Body of a hand-operated three-jaw scroll chuck for a welding turntable, 600 a year. Heights are above the table face.

Below: the table has an 86 mm H7 recess 2.5 mm deep and six M8 threads, evenly spaced on a 100 mm circle. A 3 mm retaining ring with an 86.4 mm bore lies between table and body. Three countersunk M3 screws hold it to the body from below, on the same 100 mm circle and each midway between two of the M8 threads.

Inside: a scroll ring of 120 mm bore and 176 mm outside diameter turns between 3.2 and 23 mm. Its two hand levers swing outward up to 8 mm high.

Jaws: three at 120 degrees, 20 mm wide, with side grooves from 28.4 to 33.6 mm that leave a 13 mm web. They stand 69 mm high, and each grips with about 1 kN near its top.

Screws in the table's centre must stay reachable through an opening of at least 70 mm. The scroll needs oiling from above, and each jaw must be told apart from the others. Keep within 210 mm diameter. Expect spatter.

A hollow disc with raised guides suits sand casting, and grey iron is a good sliding partner for steel jaws. The face stays as cast; spigot, hub, rim and jaw ways are milled.

An 85.96 mm spigot passes through the retaining ring into the table's recess and centres the chuck. Above it a 119.88 mm hub carries the scroll. The 200 mm rim comes down only to 14 mm, 6 mm clear of the levers, and shields the scroll from spatter.

Each jaw's grip, about 35 mm above its grooves, tips it with some 35 N m. Three guides therefore rise 7 mm above the face and run from the bore to the rim, 60 mm long, with tongues 5 mm thick in the jaw grooves. Three counterbored holes take M8 bolts. The 80 mm bore leaves the table's screws reachable. An 8 mm hole takes an oiler, and one, two or three drilled dots mark the guides.

CAD program (build123d, mm):

```python
"""Chuck body."""

from math import cos, radians, sin
from typing import NamedTuple
from build123d import *

GAUGE_11 = 3.04
PITCH = {3: 0.5, 4: 0.7, 5: 0.8, 6: 1, 8: 1.25}
CLEAR = {3: 3.4, 4: 4.5, 5: 5.5, 6: 6.6, 8: 9}
LEAD_IN = 0.5
EDGE_BREAK = 0.4
SUNK_HEAD = 2.24  # ISO 10642 head, in thread diameters
REGISTER, REGISTER_DEPTH = 86, 2.5  # H7 recess that centres the chuck
CHUCK_D = 200
CHUCK_BORE = 80
CHUCK_HUB = 120
CHUCK_CIRCLE = 50
RETAINER_T = GAUGE_11
SKIRT_Z, SCROLL_FLOOR, SCROLL_TOP, CHUCK_FACE, GUIDE_TOP, BOLT_SEAT = 14, 19.3, 23, 33, 40, 25
CHUCK_ROOF, GUIDE_W, GUIDE_FOOT, TONGUE = SCROLL_TOP + 0.3, 46, 53, (28.5, 33.5)
SCROLL_D = 176
JAW_W = 20
JAW_WEB = 13
JAW_PLAY = 0.2
OILER_AT = (76, 56)  # radius and angle
DOT_D, DOT_PITCH = 1.5, 3  # one, two or three dots pair each jaw with its guide; reversed, jaws 2 and 3 change guides
UP = (0, 0, 1)
DOWN = (0, 0, -1)
ON_BASE = (Align.CENTER, Align.CENTER, Align.MIN)


def polar(r, angle, *z):
    return (r * cos(radians(angle)), r * sin(radians(angle)), *z)


def circle_of(r, count, first, *z):
    return [polar(r, first + k * 360 / count, *z) for k in range(count)]


def on(at, z=UP, x=None):
    """The place of a piece that stands at a point with its z along a direction."""
    return Plane(origin=at, z_dir=z, x_dir=x).location


def outline(points, plane=Plane.XY):
    with BuildSketch(plane) as sketch:
        with BuildLine():
            Polyline(*points, close=True)
        make_face()
    return sketch.sketch


def spin(profile):
    """Adds the solid that a half section of (radius, z) points sweeps about z."""
    revolve(outline(profile, Plane.XZ), Axis.Z)


def post(d, length, at, along=UP, mode=Mode.ADD):
    with Locations(on(at, along)):
        Cylinder(d / 2, length, align=ON_BASE, mode=mode)


class Bore(NamedTuple):
    """A hole. kind: plain, reamed, flat (flat floor), bored (flat floor, to a fit), pointed (ends in the drill's point), dot (the point of a spot drill), tapped (through), blind (tapped) or sunk (countersunk, for a screw of size d). lead: the chamfer at its mouth."""
    kind: str
    d: float
    depth: float
    at: tuple
    along: tuple = DOWN
    lead: float = 0

    @property
    def drill(self):
        return {"tapped": round(self.d - PITCH.get(self.d, 0) + 0.01, 1), "blind": round(self.d - PITCH.get(self.d, 0) + 0.01, 1), "sunk": CLEAR.get(self.d)}.get(self.kind, self.d)

    @property
    def drilled(self):
        return self.depth + (1.6 * PITCH[self.d] if self.kind == "blind" else 0)


def dots(count, at):
    """A row of spot-drilled dots along y."""
    return [Bore("dot", DOT_D, DOT_D / 2, (at[0], at[1] + (k - (count - 1) / 2) * DOT_PITCH, at[2])) for k in range(count)]


def drill(bores):
    for bore in bores:
        r = bore.drill / 2
        wall = {"tapped": [(bore.d / 2, 0), (bore.d / 2, bore.depth), (0, bore.depth)],
                "blind": [(bore.d / 2, 0), (bore.d / 2, bore.depth), (r, bore.depth), (r, bore.drilled), (0, bore.drilled + 0.36 * r)],
                "pointed": [(r, 0), (r, bore.depth), (0, bore.depth + 0.6 * r)],
                "dot": [(r, 0), (0, bore.depth)],
                "sunk": [(SUNK_HEAD * bore.d / 2, 0), (r, SUNK_HEAD * bore.d / 2 - r), (r, bore.depth), (0, bore.depth)],
                }.get(bore.kind, [(r + bore.lead, 0), *[(r, bore.lead)] * (bore.lead > 0), (r, bore.depth), (0, bore.depth)])
        place = on(bore.at, bore.along)
        revolve(outline([(0, 0), *wall], Plane(place * Plane.XZ.location)), Axis(bore.at, bore.along), mode=Mode.SUBTRACT)


CHUCK_RECESS, HUB_RUNS, HUB_LEAD = SCROLL_D + 2, CHUCK_HUB - 0.12, 0.6
SPIGOT, SPIGOT_END = REGISTER - 0.04, 0.3 - REGISTER_DEPTH  # passes through the retainer into the table's recess
JAW_WAY, JAW_THROAT = JAW_W + JAW_PLAY, JAW_WEB + 2 * JAW_PLAY
CHUCK_BOLTS, RETAINER_SCREWS = circle_of(CHUCK_CIRCLE, 3, 60), circle_of(CHUCK_CIRCLE, 3, 30)
CHUCK_TOP_BORES = [Bore("flat", 14.5, CHUCK_FACE - BOLT_SEAT, (*at, CHUCK_FACE), lead=EDGE_BREAK) for at in CHUCK_BOLTS] + [Bore("reamed", 8, CHUCK_FACE - CHUCK_ROOF, polar(*OILER_AT, CHUCK_FACE))]
CHUCK_UNDER_BORES = ([Bore("plain", CLEAR[8], CHUCK_FACE - RETAINER_T, (*at, RETAINER_T), UP) for at in CHUCK_BOLTS]
                     + [Bore("blind", 3, 7, (*at, RETAINER_T), UP) for at in RETAINER_SCREWS])
GUIDE_DOTS = [dot._replace(at=tuple(Vector(dot.at).rotate(Axis.Z, 120 * k))) for k in range(3) for dot in dots(k + 1, (CHUCK_D / 2 - 10, (JAW_WAY + GUIDE_W) / 4, GUIDE_TOP))]


def guide_plane(k):
    return Plane((0, 0, 0), polar(1, 90 + 120 * k, 0), polar(1, 120 * k, 0))


def guide_section(k, top=GUIDE_TOP):
    crown = GUIDE_FOOT / 2 - (GUIDE_FOOT - GUIDE_W) / 2 * (top - CHUCK_FACE) / (GUIDE_TOP - CHUCK_FACE)
    half = [(GUIDE_FOOT / 2 + 3, CHUCK_FACE - 1), (GUIDE_FOOT / 2 + 3, CHUCK_FACE), (GUIDE_FOOT / 2, CHUCK_FACE), (crown, top)]
    with BuildSketch(guide_plane(k)) as sketch:
        add(outline(half + [(-y, z) for y, z in half[::-1]]))
        fillet([v for v in sketch.vertices() if abs(abs(v.X) - GUIDE_FOOT / 2) < 0.01], 2.5)
    return sketch.sketch


w, web, hub = JAW_WAY / 2, JAW_THROAT / 2, HUB_RUNS / 2
bore, recess, rim, edge = CHUCK_BORE / 2, CHUCK_RECESS / 2, CHUCK_D / 2, EDGE_BREAK
half = [(w, SCROLL_FLOOR), (w, TONGUE[0]), (web, TONGUE[0]), (web, TONGUE[1]), (w, TONGUE[1]), (w, GUIDE_TOP)]
with BuildPart() as part:
    spin([(bore, SPIGOT_END), (SPIGOT / 2 - LEAD_IN, SPIGOT_END), (SPIGOT / 2, SPIGOT_END + LEAD_IN), (SPIGOT / 2, RETAINER_T), (hub - HUB_LEAD, RETAINER_T), (hub, RETAINER_T + HUB_LEAD),
          (hub, CHUCK_ROOF), (recess, CHUCK_ROOF), (recess, SKIRT_Z + edge), (recess + edge, SKIRT_Z), (rim - edge, SKIRT_Z), (rim, SKIRT_Z + edge),
          (rim, CHUCK_FACE - edge), (rim - edge, CHUCK_FACE), (bore + edge, CHUCK_FACE), (bore, CHUCK_FACE - edge)])
    for k in range(3):
        extrude(guide_section(k), CHUCK_D / 2 + 1, dir=guide_plane(k).z_dir)
    post(CHUCK_D, GUIDE_TOP - SPIGOT_END, (0, 0, SPIGOT_END), mode=Mode.INTERSECT)
    post(CHUCK_BORE, GUIDE_TOP - SPIGOT_END, (0, 0, SPIGOT_END), mode=Mode.SUBTRACT)
    for k in range(3):
        extrude(outline(half + [(-y, z) for y, z in half[::-1]], guide_plane(k)), CHUCK_D, dir=guide_plane(k).z_dir, mode=Mode.SUBTRACT)
    chamfer(part.edges().group_by(Axis.Z)[-1], edge)
    drill(CHUCK_TOP_BORES + CHUCK_UNDER_BORES + GUIDE_DOTS)

result = part.part
```
